This is the deck of a walk-through air shower cabin; everything else stands on it. Datum: middle of the footprint, x across, y along, heights from the underside.

- Wall cabinets line both long sides. Their outer faces are at x = ±620, their ends at y = ±1,000, and they stand 50 mm up. The gap below them is to be closed all round.
- Sixteen M6 screws come down from the cabinets at x = ±455 and ±575, y = ±200 and ±800. Nobody can reach underneath.
- Eight cross members, 100 mm wide, support it at y = ±125, ±375, ±625 and ±875. Their height follows this part.
- Four M10 floor anchors at x = ±507.5, y = ±875, with 20 mm washers, are fitted from above with a socket.
- A 1.2 mm stainless tread is bonded on between the cabinets. A 90 kg person may stand on one foot.
- Indoors, wiped with isopropanol. 200 a year.

The plate has to close the cabin's underside edge as well as carry it, so I make it a shallow tray: one DC01 sheet, 1.2 mm, laser cut, with four 50 mm flanges folded down, then powder coated. The flanges stiffen the rim and hide the cross members. They all but meet at the corners, below small reliefs, so that the joints can be sealed.

The cross members leave 150 mm unsupported. One person on one foot, with a 100 × 250 mm sole along the members, gives 883 × (150/4 − 100/8) = 22,100 N·mm. Plate and bonded tread together have 250 × 2.4²/6 = 240 mm³, so 92 MPa. A heel alone loads them harder, which is to be tested.

Since the underside is out of reach, the sixteen screw holes are 8.7 mm, for M6 clinch nuts pressed in beforehand. The four anchor holes are 30 mm and let washer and socket through.

The model, in OpenSCAD:

```openscad
// Base plate.

$fn = 96;

SIDES = [-1, 1];
WIDTH = 1240;
DEPTH = 2000;
BASE_H = 50;
WALL = 225;  // thickness of a side cabinet
PASSAGE = WIDTH - 2 * WALL;
MODULE = DEPTH / 2;  // length of a side cabinet
SHEET = 1.2;  // thickness of the plate
LONG_RADIUS = 3;  // inside the bends that the long brake makes
CORNER_GAP = 0.3;  // between the bends of two flanges
CHANNEL_PITCH = 250;
CHANNELS = 8;
// M10 floor anchors, where the base is levelled on shims
ANCHOR_X = (WIDTH - WALL) / 2;
ANCHOR_Y = CHANNEL_PITCH * (CHANNELS - 1) / 2;
ANCHOR_ACCESS = 30;
BASE_SCREW_X = 300;
BASE_SCREW_Y = [60, 180];
CLINCH_SHANK = 8.7;  // M6
eps = 0.01;

// A block with its back on the x axis and the two corners there rounded.
module rounded_back(width, height, r) {
    hull() {
        for (side = SIDES)
            translate([side * (width / 2 - r), r]) circle(r);
        translate([-width / 2, height - 1]) square([width, 1]);
    }
}

// A U with its back on the x axis.
module channel(width, legs, t, radius) {
    difference() {
        rounded_back(width, legs, radius + t);
        translate([0, t]) rounded_back(width - 2 * t, legs, radius);
    }
}

// A panel along y with two flanges folded down, relieved at the ends of the bends.
module folded_panel(width, length, depth, t, radius) {
    relief = radius + t + CORNER_GAP;
    difference() {
        rotate([90, 0, 0])
            linear_extrude(length - 2 * t - CORNER_GAP, center = true)
                mirror([0, 1]) channel(width, depth, t, radius);
        for (side = SIDES)
            translate([0, side * length / 2, 0])
                cube([width + 2 * eps, 2 * relief, 2 * relief], center = true);
    }
}

// A panel with its face on z = 0 and four flanges folded down, which meet at the corners below the reliefs.
module tray(length, width, depth, t, radius) {
    folded_panel(length, width, depth, t, radius);
    rotate(90) folded_panel(width, length, depth, t, radius);
}

// A hole through what lies within reach, along z.
module pierce(diameter, reach = 5) {
    cylinder(d = diameter, h = 2 * reach, center = true);
}

// Left front, left rear, right rear, right front.
module at_cabinets() {
    for (half = [0, 180], side = SIDES)  // the far half of the cabin repeats the near one
        rotate(half)
            translate([-PASSAGE / 2, side * MODULE / 2, 0])
                rotate(90) children();
}

difference() {
    translate([0, 0, BASE_H]) tray(WIDTH, DEPTH, BASE_H, SHEET, LONG_RADIUS);

    at_cabinets()
        for (side = SIDES, y = BASE_SCREW_Y)
            translate([side * BASE_SCREW_X, y, BASE_H]) pierce(CLINCH_SHANK);

    for (i = SIDES, j = SIDES)
        translate([i * ANCHOR_X, j * ANCHOR_Y, BASE_H]) pierce(ANCHOR_ACCESS);
}
```
